Five leads leave a motor's winding through a cast wall and then run close to a spinning brake disc. One insulating part should lead them through and keep them away from it. z = 0 is the rear face of the wall; minus is toward the brake.

- Wall: 4 mm thick, 9 mm hole at radius 37.1, 112°; M3 thread at radius 37.5, 66°.
- Leads: three of 1.8 mm and two of 1.1 mm, drawn through from the winding side during assembly. Afterwards they must not slip back; a 2.5 mm cable tie of 6.6 mm bore is available.
- Brake disc: 62 mm across, z = -5.8 to -9.3. The fixed brake body, 64.6 mm across, starts at z = -9.5.
- An earth boss, radius 4.6, stands at radius 38, 90°, down to z = -4.
- Surroundings at about 115 °C.

Yearly need: 5,000.

Bush, guard and strain relief come as one moulding in PPS-GF40, which insulates and bears the heat.

The bush is 8.9 mm outside and fills the wall's hole. Its bore widens from 5.8 to 7 mm toward the winding, so the lead ends find their way in and no cast edge touches them.

The guard is a curved wall, 1.3 mm thick, at radius 33.2 over 73°. That leaves 1.5 mm to the disc. At 11.5 mm high it reaches 2 mm over the fixed brake body, so no lead can slip in between. A notch lets it straddle the earth boss.

Next to the bush stands a curved post, 9 mm high, to which the leads are tied. With the bush in its hole, a single M3 screw through a 2 mm foot is enough to stop the part from turning.

CAD program (FreeCAD, mm):

```python
"""Lead guide. z = 0 lies on the rear face of the wall; the guard reaches over the brake's body."""

import math
import FreeCAD as App
import Part
from FreeCAD import Vector

DRAFT = 1
CLEAR = {3: 3.4, 4: 4.5, 5: 5.5}
PLATE_T = 4
DUCT = (37.1, 112)  # radius, angle
DUCT_BORE = 6
DUCT_HOLE = 9
GUARD = (33.2, 1.3, 11.5)  # radius, thickness, height
GUARD_ARC = 73
GUARD_NOTCH = (7.6, 5.8)  # over the earth boss
FOOT_T = 2
FOOT_W = 6.6
GUIDE_SCREW = (37.5, 66)  # radius, angle
TIE_POST = (1.3, 9)  # thickness, height
TIE = (6.6, 1, 2.5)  # bore, thickness and width of the strap
TIE_AT = (38.3, -6)  # radius, and z from the rear face of the wall


def turned_by(point, degrees):
    a = math.radians(degrees)
    return (point[0] * math.cos(a) - point[1] * math.sin(a), point[0] * math.sin(a) + point[1] * math.cos(a))


def polar(radius, degrees):
    return turned_by((radius, 0), degrees)


def inset(height, draft):
    return height * math.tan(math.radians(draft))


def arc_slot(centre, radius, start, arc, thick, z):
    """Outline of an arc with a thickness and round ends."""
    c, r, end = Vector(*centre, z), thick / 2, start + arc

    def at(rad, degrees):
        return c + Vector(*polar(rad, degrees))

    tip_end = at(radius, end) + Vector(*polar(r, end + 90))
    tip_start = at(radius, start) + Vector(*polar(r, start - 90))
    return Part.Wire([
        Part.Arc(at(radius + r, start), at(radius + r, start + arc / 2), at(radius + r, end)).toShape(),
        Part.Arc(at(radius + r, end), tip_end, at(radius - r, end)).toShape(),
        Part.Arc(at(radius - r, end), at(radius - r, start + arc / 2), at(radius - r, start)).toShape(),
        Part.Arc(at(radius - r, start), tip_start, at(radius + r, start)).toShape(),
    ])


def arc_wall(centre, radius, start, arc, thick, z, height, draft):
    """Wall along an arc, from z down, thinner toward its free end."""
    top = arc_slot(centre, radius, start, arc, thick, z)
    bottom = arc_slot(centre, radius, start, arc, thick - 2 * inset(height, draft), z - height)
    return Part.makeLoft([top, bottom], True, True)


def straight_slot(x1, x2, r, z):
    """Outline of a slot along x, between the centres x1 and x2."""
    a, b, c, d = Vector(x1, -r, z), Vector(x2, -r, z), Vector(x2, r, z), Vector(x1, r, z)
    return Part.Wire([
        Part.LineSegment(a, b).toShape(),
        Part.Arc(b, Vector(x2 + r, 0, z), c).toShape(),
        Part.LineSegment(c, d).toShape(),
        Part.Arc(d, Vector(x1 - r, 0, z), a).toShape(),
    ])


def guard_notch():
    width, high = GUARD_NOTCH
    y = GUARD[0] - 2
    points = [(-width / 2, 0), (1 - width / 2, -high), (width / 2 - 1, -high), (width / 2, 0), (-width / 2, 0)]
    profile = Part.makePolygon([Vector(x, y, z) for x, z in points])
    return Part.Face(profile).extrude(Vector(0, 4, 0))


(radius, thick, high), (post_t, post_h), notch = GUARD, TIE_POST, guard_notch()
duct, bush, long = Vector(*polar(*DUCT)), DUCT_HOLE - 0.1, PLATE_T + 1
down = Vector(0, 0, -1)
up = Vector(0, 0, 1)

guard = arc_wall((0, 0), radius, 90 - GUARD_ARC / 2, GUARD_ARC, thick, 0, high, DRAFT / 2 + 0.1).cut(notch)

# feet round the bush and the screw
foot_r, foot_inset = DUCT_HOLE / 2 + 0.9, inset(FOOT_T, DRAFT)
duct_foot = Part.makeCone(foot_r, foot_r - foot_inset, FOOT_T, duct, down)
screw_foot = Part.makeLoft([
    straight_slot(GUIDE_SCREW[0] - 2, GUIDE_SCREW[0], FOOT_W / 2, 0),
    straight_slot(GUIDE_SCREW[0] - 2, GUIDE_SCREW[0], FOOT_W / 2 - foot_inset, -FOOT_T),
], True, True)
screw_foot.rotate(Vector(0, 0, 0), up, GUIDE_SCREW[1])
screw_hole = Part.makeCylinder(CLEAR[3] / 2, FOOT_T + 2, Vector(*polar(*GUIDE_SCREW), 1), down)

# post to which the leads are tied
post = arc_wall(polar(TIE_AT[0], DUCT[1]), (TIE[0] - post_t) / 2 + 0.04, DUCT[1] - 25, 50, post_t,
                -FOOT_T, post_h - FOOT_T, DRAFT / 2 + 0.1)

# bush, with a funnel toward the winding
bush_body = Part.makeCone(bush / 2, bush / 2 - 0.1, long, duct, up)
funnel = Part.makeCone(DUCT_BORE / 2 - 0.1, DUCT_BORE / 2 + 0.5, long, duct, up)
bore = Part.makeCone(DUCT_BORE / 2, DUCT_BORE / 2 - 0.1, FOOT_T, duct - Vector(0, 0, FOOT_T), up)

result = guard.multiFuse([duct_foot, screw_foot, post, bush_body]).removeSplitter()
result = result.cut(screw_hole).cut(funnel).cut(bore).removeSplitter()
Part.show(result)
```
